Between the copper and the iron of a 220 V motor winding we need insulation in each of twelve slots: 240,000 pieces a year.

Measured from the motor's axis, the teeth are 9.5 wide with parallel flanks from 37.5 to 53. The slot's bottom is two flats, square to the neighbouring teeth, which meet at the middle with a 2 mm radius; the other corners have 0.9. At the inner end the tooth shoes close the slot to a 3 mm mouth. Their backs start 36.3 from the axis at the mouth and rise to the flanks. The stack is 70 long.

The piece goes in along the slot before winding. An insulator then goes on each end of the stack, with saddles 4 mm high that carry the turns over the teeth; the piece's ends stand between these saddles. A needle then lays wire through the mouth, which must not get narrower, and pulls the turns against the piece. Afterwards a wedge 8 mm wide closes the slot from inside, and everything is varnished. The copper runs at about 118 C. Every tenth of a millimetre taken from the slot is lost to copper.

The section is constant and the piece slides in endways, so I extrude it to the slot's shape and cut it to length. PPSU bears the winding's 118 C with room to spare, and a formed section needs no folding at the bench.

The wall is 0.5 mm all round, and its corners follow the iron's. The lips turn in over the shoes and stop 0.35 to 0.5 mm short of the mouth's edges. They cover the shoes' backs, where turns would otherwise touch steel, and leave the full 3 mm for the needle. They also give the 8 mm wedge about 2 mm to lap on each side.

The length is 75 mm, which puts 2.5 mm outside the stack at each end. Along the surface, from wire over the liner's edge to iron, that makes 3 mm with the wall's thickness.

CAD program (FreeCAD, mm):

```python
"""Slot liner."""

import FreeCAD as App
import Part
from FreeCAD import Vector
from math import atan2, cos, degrees, radians, sin, tan

SHEET = 0.5
SHEETS = 140
STACK_L = SHEET * SHEETS
TEETH, TOOTH_W, TOOTH_FROM, TOOTH_TO = 12, 9.5, 37.5, 53
SLOT_STEP = 360 / TEETH
MOUTH_W, MOUTH_TO, SLOT_R, APEX_R = 3, 36.3, 0.9, 2
LINER_T, LINER_PROUD = 0.5, 2.5  # creepage from wire to iron: 3 round a liner's end, 4 along its lips


def turn(point, angle):
    """A point turned about the origin; a corner radius goes with it."""
    x, y, a = point[0], point[1], radians(angle)
    return (x * cos(a) - y * sin(a), x * sin(a) + y * cos(a), *point[2:])


def both_sides(half, apex):
    return [*half, apex, *[(x, -y, *r) for x, y, *r in half[::-1]]]


def lean(height, angle):
    return height * tan(radians(angle))


def outline(corners):
    """A closed outline through (x, y) or (x, y, corner radius)."""
    points = [Vector(c[0], c[1], 0) for c in corners]
    bends = []
    for i, (corner, point) in enumerate(zip(corners, points)):
        if len(corner) == 2:
            bends.append([point])
            continue
        radius = corner[2]
        back = (points[i - 1] - point).normalize()
        ahead = (points[(i + 1) % len(points)] - point).normalize()
        half = back.getAngle(ahead) / 2
        start = point + back * (radius / tan(half))
        middle = point + (back + ahead).normalize() * (radius / sin(half) - radius)
        end = point + ahead * (radius / tan(half))
        bends.append([start, middle, end])

    edges = []
    for last, bend in zip(bends[-1:] + bends[:-1], bends):
        edges.append(Part.LineSegment(last[-1], bend[0]).toShape())
        if len(bend) == 3:
            edges.append(Part.Arc(*bend).toShape())
    return Part.Face(Part.Wire(edges))


def flank(along, off=0.0):
    """A point on a tooth's flank, seen from the slot beside it, whose middle is the x axis."""
    return turn((along, TOOTH_W / 2 + off), -SLOT_STEP / 2)


def slot_apex(off=0.0):
    return ((TOOTH_TO - off) / cos(radians(SLOT_STEP / 2)), 0, APEX_R - off)


SHOE_SLOPE = (flank(TOOTH_FROM)[0] - MOUTH_TO) / (-flank(TOOTH_FROM)[1] - MOUTH_W / 2)
SHOE_ANGLE = degrees(atan2(SHOE_SLOPE, 1))


def shoe(across, off=0.0):
    """A point on a shoe's back, so far from the slot's middle."""
    return (MOUTH_TO + (across - MOUTH_W / 2) * SHOE_SLOPE + off / cos(radians(SHOE_ANGLE)), -across)


def liner_skin(off):
    """From lip to lip round a slot, so far from the iron."""
    lip = shoe(MOUTH_W / 2 + LINER_T - off * sin(radians(SHOE_ANGLE)), off)
    knee = flank(TOOTH_FROM + lean(off, (90 - SLOT_STEP / 2 - SHOE_ANGLE) / 2), off)
    return both_sides([lip, (*knee, SLOT_R - off), (*flank(TOOTH_TO - off, off), SLOT_R - off)], slot_apex(off))


LINER_L = STACK_L + 2 * LINER_PROUD


def liner_plan():
    """Its lips turn in over the shoes to within 0.5 of the mouth's edges, so that the wire does not lie on bare iron."""
    return outline(liner_skin(0) + liner_skin(LINER_T)[::-1])


liner = liner_plan().extrude(Vector(0, 0, LINER_L))

result = liner
Part.show(result)
```
